This part is the fixed core of a small outrunner motor that turns a drone's propeller at up to 27,000 rpm, with 3.6 N of thrust and 29 mN m of torque. Heights count from its mounting face, which lies on a 1.7 mm plate inside a centring rim of 19.7 mm bore; four M2 × 4 screws come up through the plate on a 12 mm circle, at 45° to the slot where the motor's leads go down, 5.6 to 9.9 mm from the axis. The stator's core has a bore of 6.64 mm, is 6 mm high and starts at 3.9, with its coils reaching down to 2.9; two bearings of 2 × 5 × 2.5 mm have their outer end faces at 0.3 and 10.2. Motors run open in dry air of -20 to 50 °C, 6,000 a year.

Bearings, stator and mount must share one axis, which makes this a turned part. Aluminium 7075-T6 is strong enough for small threads and carries the stator's heat down to the flange.

The flange is 19.6 mm across and 2.3 mm thick. That is what a 4 mm screw has left after the 1.7 mm plate, so its tip ends flush, 0.6 mm under the coils. A shoulder sets the stator at 3.9 mm. The tube above is 6.6 mm across and leaves 0.8 mm of wall round the upper bearing.

Both bearing seats are 4.99 mm, a light press. The bore between them is 4 mm, so each bearing stops on a step.

Four round scallops, 8 mm across, are milled into the flange. One passes the leads, the others save mass, and 1.4 mm of metal remains beside each thread.

The model, in FreeCAD:

```python
"""Motor base."""

import math
import FreeCAD as App
import Part
from FreeCAD import Vector

BASE_D, BASE_THICK, BASE_CIRCLE = 19.6, 2.3, 12  # four M2 on a 12 circle
BASE_SCALLOP, BASE_SCALLOP_AT = 8, 9
TUBE_D, TUBE_TOP, TUBE_BORE, SHOULDER_D = 6.6, 10.2, 4, 7.6
BEARING_D, BEARING_W, WASHER = 5, 2.5, 0.3   # MR52ZZ
BEARING_SEAT = BEARING_D - 0.01              # N7
STATOR_Z = 3.9


def turned(profile):
    """An (r, z) outline revolved about an upright axis."""
    points = [Vector(x, 0, z) for x, z in profile]
    face = Part.Face(Part.makePolygon(points + points[:1]))
    return face.revolve(Vector(0, 0, 0), Vector(0, 0, 1), 360)


def holes(radius, at, start=0):
    """Four upright cylinders on a circle, long enough to pass through the base."""
    cylinders = []
    for i in range(4):
        a = math.radians(start + 90 * i)
        cylinders.append(Part.makeCylinder(radius, BASE_THICK + 2, Vector(at * math.cos(a), at * math.sin(a), -1)))
    return cylinders


r, bore, seat = BASE_D / 2, TUBE_BORE / 2, BEARING_SEAT / 2
base = turned([(seat + 0.2, 0), (r - 0.3, 0), (r, 0.3), (r, BASE_THICK), (SHOULDER_D / 2, BASE_THICK), (SHOULDER_D / 2, STATOR_Z), (TUBE_D / 2, STATOR_Z),
               (TUBE_D / 2, TUBE_TOP - 0.3), (TUBE_D / 2 - 0.3, TUBE_TOP), (seat + 0.2, TUBE_TOP), (seat, TUBE_TOP - 0.2), (seat, TUBE_TOP - BEARING_W), (bore, TUBE_TOP - BEARING_W),
               (bore, WASHER + BEARING_W), (seat, WASHER + BEARING_W), (seat, 0.2)])
base = base.cut(holes(BASE_SCALLOP / 2, BASE_SCALLOP_AT))
base = base.cut(holes(1, BASE_CIRCLE / 2, 45))  # M2

result = base
Part.show(result)
```
